The fixed frame of a balance's weighing cell, made 8,000 times a year, stands on a flat plate; heights are from that plate and distances run forward from the pan's axis. From it hang a lever, on two strips 16 mm to each side, clamped at 10 mm forward and 27 mm high, and two guide plates, on strips 26.5 mm to each side at heights of 0 and 45 mm, which bend at 51.5 mm forward and carry 0.8 N per plate. The lever, 9 mm wide and 18 to 22 mm high, runs forward on the centre line to a magnet with a 44 mm cover, centred at 90 mm and 26.5 mm high, and needs adjustable stops at 60 mm; each upper guide hinge must be adjustable in height by less than 0.1 mm per turn of an M3 screw, to trim the off-centre error. Two M4 screws hold the frame from below, through the plate, at 60 mm forward and 14 mm to each side. The lever's trim screw, with a collar of 8 mm, passes up through the frame at 30 mm forward without touching it. Behind the frame the guide plates lead the load receiver; two M3 screws limit its play, and enter the frame's rear end by 8.4 mm at 10 mm forward, 27 mm high and 26.5 mm to each side.

Fine adjustment without sliding joints decides the shape: each upper guide strip sits on an arm that bends on a thin web. The M3 screw acts 29.25 mm from the web and the hinge lies 3.25 mm from it, so a turn moves the hinge 0.5 x 3.25 / 29.25 = 0.056 mm. The web is 1.5 mm thick and 9 mm high, and a turn bends it by 0.017 rad: 69,000 x 1.5 x 0.017 / (2 x 9) = 98 MPa, well below the yield of 6061-T6.

Arms, web, the jaw that takes the screws, the 12 mm column and the 8 mm tongue for the lever's strips all lie in one section. I extrude it and saw it into 62 mm lengths, which saves cutting the deep gap above the jaw. The faces that carry strips get extra stock and are milled.

Milling also parts the arms and opens a 45 mm bay for the magnet's cover. A window of 16 x 10 mm lets the lever through the column, with M4 threads above and below it for the stop screws.

The part in FreeCAD (millimetres):

```python
"""Chassis.

The origin lies on the plate, under the pan's axis. y runs to the rear, so distances forward are negative;
the vector `rearward` is for holes in faces that look to the rear, and itself points forward, into the part.
"""

import math

import FreeCAD as App
import Part
from FreeCAD import Vector

cell_x, cell_h, receiver_y, column_y = 31, 45, 6, (-66, -54)
fulcrum_y = -10
strip_x = 16
strip_w = 8
high_screw = 27
guide_x = 26.5
guide_ends = (strip_w / 2 - receiver_y, column_y[1] - strip_w / 2)  # the flexures' screws in receiver and chassis
column_window = (16, 13, 23)
stop_y = sum(column_y) / 2
column_screw_x = 14
arm_x, arm_y, arm_t, web_t, jaw_t, corner_y = guide_x - strip_w / 2, -88, 5, 1.5, 6, -84
trim_y = -30
trim_collar = (8, 6)
PITCH = {1.6: 0.35, 2: 0.4, 2.5: 0.45, 3: 0.5, 4: 0.7, 8: 1.25}

up, down, rearward = Vector(0, 0, 1), Vector(0, 0, -1), Vector(0, -1, 0)


def outline(corners, placement=App.Placement()):
    """A face through corners (u, v) or, at right angles, (u, v, radius)."""
    points = [Vector(c[0], c[1], 0) for c in corners]
    turns = []
    for i, corner in enumerate(points):
        if len(corners[i]) == 2:
            turns.append([corner])
            continue
        radius = corners[i][2]
        back = (points[i - 1] - corner).normalize()
        ahead = (points[(i + 1) % len(points)] - corner).normalize()
        middle = corner + (back + ahead) * (radius * (1 - math.sqrt(0.5)))
        turns.append([corner + back * radius, middle, corner + ahead * radius])
    edges = []
    for turn, following in zip(turns, turns[1:] + turns[:1]):
        if len(turn) == 3:
            edges.append(Part.Arc(*turn).toShape())
        edges.append(Part.LineSegment(turn[-1], following[0]).toShape())
    face = Part.Face(Part.Wire(edges))
    face.Placement = placement
    return face


def both(half):
    """The right half of an outline, and its mirror image."""
    return half + [(-u, *rest) for u, *rest in reversed(half)]


def tapped(d, depth, at, into):
    """A blind tapped hole from a point into the part, with its drilled run-out."""
    core, run_out = (d - PITCH[d]) / 2, 3 * PITCH[d]
    thread = Part.makeCylinder(d / 2, depth, at, into)
    drill = Part.makeCylinder(core, run_out, at + into * depth, into)
    tip = Part.makeCone(core, 0, 0.6 * core, at + into * (depth + run_out), into)
    return thread.multiFuse([drill, tip])


def cell_window(size, y):
    w, z0, z1 = size
    return outline(both([(w / 2, z0, 3.5), (w / 2, z1, 3.5)]),
                   App.Placement(Vector(0, y, 0), App.Rotation(Vector(1, 0, 0), 90)))


def flexure_seats(y):
    return [(Vector(s * guide_x, y, z), into) for into, z in ((down, cell_h), (up, 0)) for s in (-1, 1)]


tongue_z = (high_screw - strip_w / 2, high_screw + strip_w / 2)
jaw_z, arm_z, web_y, bay_r = tongue_z[1], cell_h - arm_t, column_y[1] - web_t, 8
chassis_section = [(column_y[0], 0), (column_y[1], 0), (column_y[1], tongue_z[0], 2), (fulcrum_y, tongue_z[0]), (fulcrum_y, jaw_z), (column_y[1], jaw_z, 1),
                   (column_y[1], cell_h), (arm_y, cell_h), (arm_y, arm_z), (web_y, arm_z, 0.8), (web_y, jaw_z, 0.8), (arm_y, jaw_z), (arm_y, jaw_z - jaw_t),
                   (column_y[0], jaw_z - jaw_t, 2)]
corners = [(s * guide_x, corner_y) for s in (-1, 1)]
guards = [Vector(s * guide_x, fulcrum_y, high_screw) for s in (-1, 1)]
guard_thread, trim_hole = 9, trim_collar[0] + 2

# the section (y, z), drawn out to both sides
across = App.Placement(Vector(-cell_x, 0, 0), App.Rotation(Vector(1, 1, 1), 120))
chassis = outline(chassis_section, across).extrude(Vector(2 * cell_x, 0, 0))

# parts the two arms
chassis = chassis.cut(Part.makeBox(2 * arm_x, column_y[1] - arm_y + 10, cell_h, Vector(-arm_x, arm_y - 5, jaw_z)))
bay = outline(both([(arm_x, arm_y - 5), (arm_x, column_y[0], bay_r)]))
chassis = chassis.cut(bay.extrude(Vector(0, 0, cell_h)))
window = cell_window(column_window, column_y[1] + 3)
chassis = chassis.cut(window.extrude(Vector(0, column_y[0] - column_y[1] - 3, 0)))
chassis = chassis.removeSplitter()

holes = [tapped(3, 5.5, at, into) for at, into in flexure_seats(guide_ends[1])]
holes += [tapped(3, 5.5, Vector(s * strip_x, fulcrum_y, high_screw), rearward) for s in (-1, 1)]
holes += [tapped(3, guard_thread, at, rearward) for at in guards]
holes += [tapped(4, 9.5, Vector(s * column_screw_x, stop_y, 0), up) for s in (-1, 1)]
holes.append(Part.makeCylinder(2, jaw_z, Vector(0, stop_y, 0)))  # M4 for the stop screws
holes.append(Part.makeCylinder(trim_hole / 2, strip_w, Vector(0, trim_y, tongue_z[0])))
for x, y in corners:
    holes.append(Part.makeCylinder(1.7, arm_t, Vector(x, y, arm_z)))
    holes.append(Part.makeCylinder(1.5, arm_z, Vector(x, y, 0)))  # M3 in the jaw
for hole in holes:
    chassis = chassis.cut(hole)

result = chassis.removeSplitter()
Part.show(result)
```
